One of these stands on each side of a quadcopter's nose camera, holds it and shields its lens. Distances are ahead of the frame's centre, heights above the floor plate.

- Floor plate, 2.5 mm thick: a slot 7.05 x 2.6 mm, centred 75.5 ahead.
- Top plate, underside at 25.00 on fixed posts: blind pockets 3.05 x 2.6 mm and 1.7 deep, centred 65 and 42.5 ahead. Screws nearby pull it down.
- Camera: one M2 screw per side at height 15, sliding between 75.5 and 79.5 ahead. Its face stands up to 7 mm before the screw.
- Cable ties pass under the top plate from 46 to 62 ahead and need 2.5 mm of height.

A head-on crash puts 50 N on each plate at height 13. The same part should fit left and right: 10,000 a year.

The slots want a flat 2.5 mm plate, so I rout it from carbon-epoxy sheet and let tabs do the fastening. The foot tab is 7 mm long and 2.4 mm deep, just short of the floor's underside. The crash load shears it at 50 / (7 x 2.5) = 3 MPa. Two 3 mm tabs, 1.5 mm high, enter the pockets without bottoming.

The body is 25.05 mm high, 0.05 mm more than the posts, so the top plate clamps it and it can't rattle. Small reliefs at the tab roots keep the cutter's radius from holding it off its seats.

A rail runs back to the rear pocket with its top at 22 mm, which leaves 3 mm for the ties. The camera slot is 6.5 x 2.1 mm. In front, a beak reaches 88.9 mm ahead, past a level camera's face at 86.5. Both faces are chamfered alike, so either can face the camera.

The model, in FreeCAD:

```python
"""Camera plate, drawn lying flat.

x runs aft from the frame's centre, so places ahead of it are negative; y is the height above the floor plate.
The names that end in _Y are places along the frame, so they are x here.
"""

import math
import FreeCAD as App
import Part
from FreeCAD import Vector

PLATE_T = 2.5
PLATE_CHAMFER = 0.2
END_STANDOFF_L = 25  # faced to length within 0.02
M2_HOLE = 2.1
CAMERA_PIVOT = (-77.5, 15)
CAMERA_SLOT_L = 6.5  # M2 camera screws; slid to the front, the camera tilts 45 degrees clear of the top plate
CAMERA_NIP = 0.05  # cut within 0.02: the nose screws draw the top plate onto the camera plates and clamp them
CAMERA_PLATE_H = END_STANDOFF_L + CAMERA_NIP
TAB_R, RELIEF_R = 0.4, 0.6
FOOT_TAB_Y, FOOT_TAB_L, FOOT_TAB_H = -75.5, 7, 2.4
HEAD_TAB_Y, RAIL_TAB_Y, UPPER_TAB_L, UPPER_TAB_H = -65, -42.5, 3, 1.5  # both clear of the countersunk screws in the top plate
RAIL_TOP, RAIL_END, RAIL_R = 22, 21.5, 1.5  # the rail runs back under the tie slots and leaves room for the ties
BEAK = (-89, 13)
CAMERA_FRONT = [(-79, CAMERA_PLATE_H, 3), (-87, 21.5, 10), (*BEAK, 0.6), (-79.5, 9.5, 2.5), (-82, 1.5, 2), (-82, 0, 0)]
CAMERA_BACK = [(-69.5, 0, 0), (-72, 7, 12), (-68.5, 16.5, 1.5), (-44.5, 18.5, 4)]


def profile(corners):
    """The face inside the corners, each rounded with its radius."""
    points = [Vector(x, y, 0) for x, y, _ in corners]
    arcs = []
    for k, (point, (_, _, radius)) in enumerate(zip(points, corners)):
        if not radius:
            arcs.append((point, point, point))
            continue
        back, on = ((points[(k + step) % len(points)] - point).normalize() for step in (-1, 1))
        half = back.getAngle(on) / 2
        reach = radius / math.tan(half)
        crown = point + (back + on).normalize() * (radius / math.sin(half) - radius)
        arcs.append((point + back * reach, crown, point + on * reach))
    edges = []
    for (start, crown, end), (following, _, _) in zip(arcs, arcs[1:] + arcs[:1]):
        if start != end:
            edges.append(Part.Arc(start, crown, end).toShape())
        edges.append(Part.LineSegment(end, following).toShape())
    return Part.Face(Part.Wire(edges))


def disc(x, y, radius):
    return Part.Face(Part.Wire([Part.Circle(Vector(x, y, 0), Vector(0, 0, 1), radius).toShape()]))


def slot(x, y, length, width):
    """A slot along x, centred on x, y, with its overall length."""
    r, end = width / 2, length / 2
    straight = end - r
    a, b = Vector(x - straight, y - r, 0), Vector(x + straight, y - r, 0)
    c, d = Vector(x + straight, y + r, 0), Vector(x - straight, y + r, 0)
    return Part.Face(Part.Wire([
        Part.LineSegment(a, b).toShape(),
        Part.Arc(b, Vector(x + end, y, 0), c).toShape(),
        Part.LineSegment(c, d).toShape(),
        Part.Arc(d, Vector(x - end, y, 0), a).toShape(),
    ]))


def rim(part, *ends):
    """The outer edges of a plate's underside (0) or top (-1)."""
    faces = sorted(part.Faces, key=lambda face: face.CenterOfMass.z)
    return [edge for end in ends for edge in faces[end].OuterWire.Edges]


def camera_plate_sketch():
    top, tip = CAMERA_PLATE_H, CAMERA_PLATE_H + UPPER_TAB_H
    foot_front, foot_back = FOOT_TAB_Y - FOOT_TAB_L / 2, FOOT_TAB_Y + FOOT_TAB_L / 2
    head_front, head_back = HEAD_TAB_Y - UPPER_TAB_L / 2, HEAD_TAB_Y + UPPER_TAB_L / 2
    rail_front, rail_back = RAIL_TAB_Y - UPPER_TAB_L / 2, RAIL_TAB_Y + UPPER_TAB_L / 2
    foot_tab = [(foot_front, 0, 0), (foot_front, -FOOT_TAB_H, TAB_R), (foot_back, -FOOT_TAB_H, TAB_R), (foot_back, 0, 0)]
    rail_tab = [(rail_back, RAIL_END, RAIL_R), (rail_back, tip, TAB_R), (rail_front, tip, TAB_R), (rail_front, RAIL_TOP, RAIL_R)]
    head_tab = [(head_back, RAIL_TOP, RAIL_R), (head_back, tip, TAB_R), (head_front, tip, TAB_R), (head_front, top, 0)]
    sketch = profile(CAMERA_FRONT + foot_tab + CAMERA_BACK + rail_tab + head_tab)
    # Reliefs keep the cutter's radius out of the tabs' roots
    for x, y in ((foot_front - RELIEF_R, 0), (foot_back + RELIEF_R, 0), (head_front - RELIEF_R, top)):
        sketch = sketch.cut(disc(x, y, RELIEF_R))
    sketch = sketch.cut(slot(*CAMERA_PIVOT, CAMERA_SLOT_L, M2_HOLE))
    return sketch.Faces[0]


plate = camera_plate_sketch().extrude(Vector(0, 0, PLATE_T))
plate = plate.makeChamfer(PLATE_CHAMFER, rim(plate, 0, -1))

result = plate
Part.show(result)
```
